We need a support for the drag chain that feeds the moving carriage of a drinks robot. Datum: table level at the machine's rear left corner; x forward, y right, z up.

The chain is 15 wide and runs along y, centred on x = 29. Its underside lies at z = 27, from its fixed bracket at y = 476 to y = 855 when the carriage is far right. The bracket takes two M3 screws, at y = 463 and 471. The flat cable comes down the rear wall at y = 96 and lies at the same level up to the bracket. A clip holds it at y = 436, with one M4 screw at x = 19.5.

The rear wall's front face is x = 13. The wall is 8 thick, reaches down to z = 13 and can be cut to suit. The carriage passes above z = 33, from x = 42 forward. If the chain snags, the drive pulls along y with 50 N. Spilt drink may drip on it. Forty a year.

The chain needs a long flat ledge, so I cut a strip of 8 mm acrylic, 27 wide and 798 long, from y = 80 to 878. That catches the cable where it leaves the wall and carries the chain to its farthest bend. The front edge at x = 40 gives the 15 mm chain 3.5 mm of ledge in front and stays short of the carriage.

Four tabs, 22 wide, enter the rear wall and set the height. Beside each, an M3 screw through the wall pulls on a nut in a T-slot, so the joint needs no bracket and no second operation. The four screws also clamp the strip against the 50 N of a snagged chain, which runs along the wall.

The bracket's two holes are tapped M3 and the clip's is tapped M4. With 8 mm of sheet there is thread enough, and no nuts hang below where nobody can reach them.

The model, in CadQuery:

```python
"""Cable trough. x and y are the machine's; the underside is drawn at z = 0 and lies at z = 19 in the machine."""

import cadquery as cq

SHEET = 8
CLEAR = 3.4  # M3
NUT = (5.5, 2.4)  # ISO 4032: across flats, height
T_SLOT = (5, 12.5)  # from the plate's edge to the nut, and to the slot's end
TAB, TAB_LEAD = 22, 1
REAR_X = 5
REAR_FACE = REAR_X + SHEET
SHELF_SCREWS_Y = (190, 420, 650, 845)
SHELF_TABS_Y = [y - 30 for y in SHELF_SCREWS_Y]  # set the trough's height in the rear wall
TROUGH_X = 40
TROUGH_Y = (80, 878)
CLIP_REACH = 9.5
TROUGH_CLIP_Y = 436
CHAIN_X = 29
CHAIN_FIXED_Y = 476
CHAIN_END_SCREWS = (5, 13)


def tab(y):
    """A tab with a lead-in on both corners of its tip."""
    return (
        cq.Workplane("XY")
        .box(SHEET, TAB, SHEET, centered=(False, True, False))
        .edges("|Z and <X")
        .chamfer(TAB_LEAD)
        .translate((REAR_X, y, 0))
    )


def t_slots(body, points):
    """A screw's channel with a pocket for its nut, from each point of an edge inward."""
    (flats, high), (to_nut, to_end) = NUT, T_SLOT
    pocket = high + 0.3
    return (
        body
        .pushPoints([(x + to_end / 2, y) for x, y in points])
        .rect(to_end, CLEAR)
        .cutThruAll()
        .pushPoints([(x + to_nut + pocket / 2, y) for x, y in points])
        .rect(pocket, flats + 0.3)
        .cutThruAll()
    )


def chain_end_screws(mouth):
    return [(CHAIN_X, mouth - back) for back in CHAIN_END_SCREWS]


trough = (
    cq.Workplane("XY")
    .moveTo((REAR_FACE + TROUGH_X) / 2, sum(TROUGH_Y) / 2)
    .rect(TROUGH_X - REAR_FACE, TROUGH_Y[1] - TROUGH_Y[0])
    .extrude(SHEET)
)
trough = t_slots(trough, [(REAR_FACE, y) for y in SHELF_SCREWS_Y])
for y in SHELF_TABS_Y:
    trough = trough.union(tab(y))

trough = (
    trough
    .pushPoints(chain_end_screws(CHAIN_FIXED_Y))
    .circle(3 / 2)
    .cutThruAll()
    .pushPoints([(CHAIN_X - CLIP_REACH, TROUGH_CLIP_Y)])
    .circle(4 / 2)
    .cutThruAll()
)

result = trough
```
